Two of these stiffen the ends of a wooden drum shell, one glued inside each end, so 20,000 are needed a year. The shell's bore is 338.3 mm. A film is stretched over its end face, which dips by 1.8 mm in two places, and the ring must never touch the film. At one end the ring also holds a damper's spring arm by two 2.9 mm tapping screws, 9.5 mm long, driven outward from the bore through 0.76 mm of steel. They stand 12 mm apart, side by side, 17.5 mm from the shell's end face. The same ring must serve at either end. A circle of 306 mm in the middle stays free for the damper.

The ring has to add stiffness, hold two wood screws and stay away from the film. Maple suits all three: it bends with steam, glues well and grips a thread. A section 9 mm thick and 25 mm deep takes the 8.7 mm of screw that passes the arm without reaching the shell.

The outside is 338.2 mm, which leaves 0.05 mm all round for glue. The bore is 320.2 mm, well outside the damper's circle. The inner corner toward the film has a 5 mm bevel.

Two 2.1 mm pilot holes go right through, 15 mm from the bevelled end. With that end 2.5 mm below the shell's face, they meet the screws, and the ring still lies 0.7 mm below the dips. Every ring gets the holes, so there is only one kind to stock.

The part in CadQuery (millimetres):

```python
"""Reinforcing ring.

z = 0 is the plain end. The bevelled end, at z = 25, is toward the film, 2.5 mm below the shell's end face.
RERING_Z and the second figure of ARM_SCREW are heights from the middle of the shell's depth.
"""

from math import sqrt
import cadquery as cq

DRUM_R = 176.2
WRAP_T, GLUE, WALL = 0.5, 0.05, 6.5
SHELL_R = DRUM_R - WRAP_T - GLUE
INNER_R = SHELL_R - WALL
RERING_T, RERING_H, RERING_Z, RERING_BEVEL = 9, 25, 36, 5  # reinforcing rings
RERING_R = INNER_R - GLUE  # shell plies and rings are scarfed; drawn as closed hoops
MUFFLER_AT = 0
ARM_T = 0.76
ARM_W = 20
ARM_SCREW = (6, -46)
ARM_Z = sqrt((RERING_R - RERING_T) ** 2 - (ARM_W / 2) ** 2) - DRUM_R - ARM_T / 2

PILOT_D = 2.1
PILOTS = [(s * ARM_SCREW[0], -ARM_SCREW[1] - RERING_Z) for s in (1, -1)]

bore = RERING_R - RERING_T
ring = (
    cq.Workplane("XZ")
    .polyline([(bore, 0), (RERING_R, 0), (RERING_R, RERING_H), (bore + RERING_BEVEL, RERING_H), (bore, RERING_H - RERING_BEVEL)])
    .close()
    .revolve(360, (0, 0, 0), (0, 1, 0))
)
pilots = (
    cq.Workplane("YZ", origin=(DRUM_R + ARM_Z, 0, 0))
    .pushPoints(PILOTS)
    .circle(PILOT_D / 2)
    .extrude(RERING_T + 2)
    .rotate((0, 0, 0), (0, 0, 1), MUFFLER_AT)
)

result = ring.cut(pilots)
```
